Between the gears and the motor of a robot joint stands a fixed wall that keeps grease out of the winding and carries the rotor's bearings. The housing has a 50.05 mm bore with a stop, which in half of the units is the end face of the pressed-in ring gear; measured back from that stop, the 50 mm stator must start at 6.6 mm, its front winding (37.6 to 46.8 mm across) at 2.6, and the rotor, hollow to 23.5 mm, at 4.6 with its floor at 15.4. Two ball bearings, 13 mm outside and 4 wide, lie from 6.9 to 14.9. The planets end 0.2 mm ahead of the stop, and a sun gear up to 7.2 mm across must pass through from behind. The rotor turns at up to 2,450 rpm. Six go into each robot, 1,800 a year.

Wall, bearing seat and stator stop must share one axis, or the rotor's air gap suffers, so they are one turned piece of 6061-T6.

- The web is 1.6 mm thick, which leaves 1 mm to the winding.
- The rim runs back 6.6 mm and sets the stator's place. It is hollowed to 48.8 mm, 1 mm clear of the winding all round, so its wall is only 0.61 mm; it locates and carries little.
- The hub, 17 mm across, reaches back into the hollow rotor with 3.25 mm to spare, so the bearings take no length of their own. It ends 0.5 mm short of the rotor's floor.
- The bearings sit in a 13.02 mm bore against an 11 mm opening. This lip catches only the outer ring, and the sun passes through it. It stops the bearings only forward; retaining compound fills the 0.02 mm and holds them. The gears' grease reaches them through the opening, and a plain 695 is open and would let it on toward the winding. So both are 695-2RS, which have rubber seals and are the same size. At 2,450 rpm the seals' lips rub at less than 1 m/s, which they bear easily, and cost the motor only a little drag.

The outside is 50.02 mm, 0.03 under the bore, for bonding.

The part in CadQuery (millimetres):

```python
"""Motor shield. The stop in the housing's bore is at z = -17.6, and the motor lies toward -z."""

import cadquery as cq

LEAD_IN = 0.3
GLUE = 0.05
LIP = 1
ROLLER_B = 8
LIGHT_WIDTH = 5  # of the planets in the light planetary stage
FLOAT = 0.2
CARRIER_T = 3.2
STATOR_D = 50
STACK = 14
WINDING_OD = 46.8
WINDING_ROOM = WINDING_OD + 2
SHIELD_T = 1.6
HUB_D = 17
HUB_LIP_D = 11
BALL_OD, BALL_B = 13, 4  # 695-2RS
Z_CARRIER = -LIP - ROLLER_B
Z_RING = Z_CARRIER - CARRIER_T
Z_PLANETS = Z_RING - FLOAT
Z_SHIELD = Z_PLANETS - LIGHT_WIDTH - FLOAT
Z_STACK = -38.2  # its back
Z_BALLS = -24.5


def turn(*points):
    """Revolves a half section of (diameter, z) about z."""
    return cq.Workplane("XZ").polyline([(d / 2, z) for d, z in points]).close().revolve(360, (0, 0), (0, 1))


outside, seat, front, end = STATOR_D + GLUE - 0.03, BALL_OD + 0.02, Z_SHIELD, Z_BALLS - 2 * BALL_B

result = (
    turn((HUB_LIP_D, front), (outside, front), (outside, Z_STACK + STACK), (WINDING_ROOM, Z_STACK + STACK), (WINDING_ROOM, front - SHIELD_T), (HUB_D, front - SHIELD_T),
         (HUB_D, end), (seat, end), (seat, Z_BALLS), (HUB_LIP_D, Z_BALLS))
    .faces(">Z").edges(cq.selectors.RadiusNthSelector(-1)).chamfer(LEAD_IN)
    .faces("<Z").edges(cq.selectors.RadiusNthSelector(0)).chamfer(LEAD_IN)
)
```
